Copper contacts lose grip as they age in the heat. In our meter sockets a spring inside each contact has to keep pressing its two leaves onto the meter's blade, and guide the blade at one end.

Heights are from the contact's floor, positions from its centre.

- The floor is 15 mm wide between the walls and 21 mm long, open at both ends. Above 13 mm the walls are 9.8 mm apart.
- The leaves' backs are 2.5 mm off centre, from 13 to 22.8 mm high. A blade pushes each out by 0.2 mm.
- Press each leaf with at least 25 N when the blade is in, beside the copper's own force.
- An M6 bolt and a nut plate, 10 x 18 x 6 mm, clamp the spring to the floor. An 8.4 mm square neck ends level with that floor.
- The blade is 19 mm wide. It must not stray more than 3 mm lengthwise towards the guided end.
- Outdoors, -30 to 60 °C; 160,000 a year.

Two arms rise from a common base, lean in through the narrow part of the contact and touch the leaves only with their tips, 21 mm up. There they have the longest lever and the softest action.

The arms are 0.8 mm thick and 18 mm wide: 3 x 206,000 x 0.77 / 20.6³ = 54 N/mm at most. They are drawn as they sit, but formed 1.5 degrees further in. With the blade's 0.2 mm that makes about 0.74 mm, or 40 N, less what the base gives. The root then sees 40 x 20.6 / 1.92 = 430 MPa. Soft C45 would yield, so the part is blanked and formed soft, then hardened to 45 HRC and coated with zinc flake.

The base is 14.8 mm wide and can't turn between the contact's walls. Its 8.6 mm square hole clears both bolt and neck.

A 10 mm tab runs out past the contact's end and stands up 2.1 mm from the blade's edge. Its tip flares outward to catch a blade that arrives off centre. A multi-slide forms all of it in one piece.

CAD program (build123d, mm):

```python
"""Jaw spring. Nests in the jaw and presses on the backs of its contact leaves; the tab at its end guides the blade."""

from build123d import *

JAW_GAP = 2
KEY_HOLE = 8.6
JAW_T = 1.5
SPRING_T, SPRING_R, SPRING_L, GUIDE_W = 0.8, 1.2, 18, 10


def mirrored(half):
    """A path that is symmetric about its first coordinate, from its right half."""
    return [(-u, v) for u, v in reversed(half)] + half


LEAF_X = (JAW_GAP + JAW_T) / 2
ARM_X = LEAF_X + (JAW_T + SPRING_T) / 2
SPRING = mirrored([(7, SPRING_T / 2), (7, 7), (ARM_X + 0.6, 13), (ARM_X, 21)])  # only its tips bear
GUIDE = [(0, SPRING_T / 2), (12, SPRING_T / 2), (12, 24), (13.5, 27)]


def bent(path, t, r, width):
    """A strip bent along its middle line in XZ, centred on y = 0."""
    with BuildPart() as strip:
        with BuildSketch(Plane.XZ):
            with BuildLine():
                FilletPolyline(*path, radius=r + t / 2)
            trace(line_width=t)
        extrude(amount=width / 2, both=True)
    return strip.part


with BuildPart() as spring:
    add(bent(SPRING, SPRING_T, SPRING_R, SPRING_L))
    add(bent(GUIDE, SPRING_T, SPRING_R, GUIDE_W), rotation=(0, 0, 90))
    Box(KEY_HOLE, KEY_HOLE, 2 * SPRING_T, mode=Mode.SUBTRACT)

result = spring.part
```
